Inside a robot arm's spring balancer, a rod pulls this piston against two nested compression springs with up to 25 kN, over a stroke of up to 214 mm as the arm swings. Take the plane where the springs sit as datum. The springs measure 250 mm outside and 198 mm inside, and 188 mm outside and 148 mm inside. The rod, 40 mm thick, comes from the spring side; its shoulder lies 12 mm above the datum, followed by an M30 × 2 stud that ends 26 mm below it, with the first 8 mm relieved. The barrel's bore is at least 262 mm wide over the stroke. At rest its end cap lies about 31 mm below the datum, and two M12 jacking screws, 75 mm off centre, can push on the piston's back. 120 a year.

The springs press on a ring while the rod pulls at the centre, so the piston works as a plate in bending. It is turned from C45 and thickest in the middle: 26 mm below the datum at the centre, tapering to 16 mm at the rim. Averaged across a diameter, less the threaded hole, the bending stress is only about 22 MPa. It peaks beside the hole, at up to about 60 MPa, which is still less than a quarter of C45's yield strength.

The 254 mm diameter supports the whole outer spring and still clears the barrel by at least 4 mm a side. A boss 12 mm high and 144 mm wide at its foot centres the inner spring with 2 mm to spare all round, and its top meets the rod's shoulder.

The M30 × 2 thread runs right through, so all of the stud's full thread engages, about 28 mm. That thread carries the entire pull; the shoulder only fixes the position. The jacking screws land on the tapered back, which slopes 8.5°. That is acceptable for occasional service.

The model, in build123d:

```python
"""Piston."""

import math
from typing import NamedTuple
from build123d import *

DRILL_POINT, JIG_POINT = 140, 118
PITCH = {3: 0.5, 4: 0.7, 5: 0.8, 6: 1, 8: 1.25, 10: 1.5, 12: 1.75, 16: 2, 20: 2.5, 24: 3}


class Facing(NamedTuple):
    """A face square to an axis: the way it looks, and where it lies. Points on it are (x, y), (x, z) or (y, z)."""
    way: str
    at: float

    @property
    def out(self):
        return Vector(*(float(self.way[0] + "1") * (axis == self.way[1]) for axis in "XYZ"))

    @property
    def plane(self):
        return {"X": Plane.YZ.offset(self.at), "Y": Plane.XZ.offset(-self.at), "Z": Plane.XY.offset(self.at)}[self.way[1]]

    def sunk(self, depth):
        return Facing(self.way, self.at - depth * float(self.way[0] + "1"))

    def spot(self, point=(0, 0)):
        return Location(Plane(self.plane.from_local_coords(point), self.plane.x_dir, self.out))

    def spots(self, points):
        return [self.spot(p) for p in points]


ORIGIN = [(0, 0)]
BALANCER_BORE = 266
PISTON_T = 26
PISTON_HUB = 12
ROD_THREAD = 30
ROD_PITCH = 2
FEATURES = []  # a record of the turning and tapping, in order; the solid doesn't depend on it


def note(kind, **sizes):
    FEATURES.append(dict(kind=kind, **sizes))


def outline(*corners, r=0):
    """A closed sketch through corners (u, v) or (u, v, radius). A radius that has no room is made smaller."""
    if sum(a[0] * b[1] - a[1] * b[0] for a, b in zip(corners, corners[1:] + corners[:1])) < 0:
        corners = corners[::-1]
    points, count = [Vector(*c[:2]) for c in corners], len(corners)
    runs = [points[(k + 1) % count] - points[k] for k in range(count)]
    turns = [math.radians(abs(runs[k - 1].get_angle(runs[k]))) for k in range(count)]
    backs = [(c[2] if len(c) > 2 else r) * math.tan(turn / 2) for c, turn in zip(corners, turns)]
    rooms = [min(1, (run.length - 0.2) / (backs[k] + backs[(k + 1) % count] + 1e-9)) for k, run in enumerate(runs)]
    bends = []
    for k, point in enumerate(points):
        back, into, away = backs[k] * max(0, min(rooms[k - 1], rooms[k])), runs[k - 1].normalized(), runs[k].normalized()
        bends.append([point - into * back, point + (away - into).normalized() * back * math.tan(turns[k] / 4), point + away * back] if back > 1e-3 else [point])
    edges = []
    for bend, after in zip(bends, bends[1:] + bends[:1]):
        edges += [Edge.make_three_point_arc(*bend)] if len(bend) > 1 else []
        edges.append(Edge.make_line(bend[-1], after[0]))
    return Face(Wire(edges))


def spun(*profile, r=0):
    """The profile (radius, z), revolved about Z."""
    return Solid.revolve(Plane.XZ * outline(*profile, r=r), 360, Axis.Z)


def remove(solids):
    add(solids, mode=Mode.SUBTRACT)


def drill_point(side, d, depth):
    return [(d / 2, -depth), (0, -depth - d / 2 / math.tan(math.radians((DRILL_POINT if side.way else JIG_POINT) / 2)))]


def tapped(side, points, size, depth, pitch=None):
    step = pitch or PITCH[size]
    core = round((size - step) * 20) / 20
    tool = spun((0, 0), (size / 2, 0), (size / 2, -depth), (core / 2, -depth), *drill_point(side, core, depth + 2 * step))
    remove([at * tool for at in side.spots(points)])
    note("tap", side=side, points=points, size=size, depth=depth, pitch=step, core=core)


def turned(*profile):
    revolve(Plane.XZ * outline(*profile), Axis.Z)
    note("turned", profile=profile)


r = BALANCER_BORE / 2 - 6
with BuildPart() as piston:
    turned((0, -PISTON_T), (60, -PISTON_T), (r, -16), (r, 0), (72, 0), (70, PISTON_HUB), (0, PISTON_HUB))
    tapped(Facing("+Z", PISTON_HUB), ORIGIN, ROD_THREAD, PISTON_T + PISTON_HUB + 4, ROD_PITCH)

result = piston.part
```
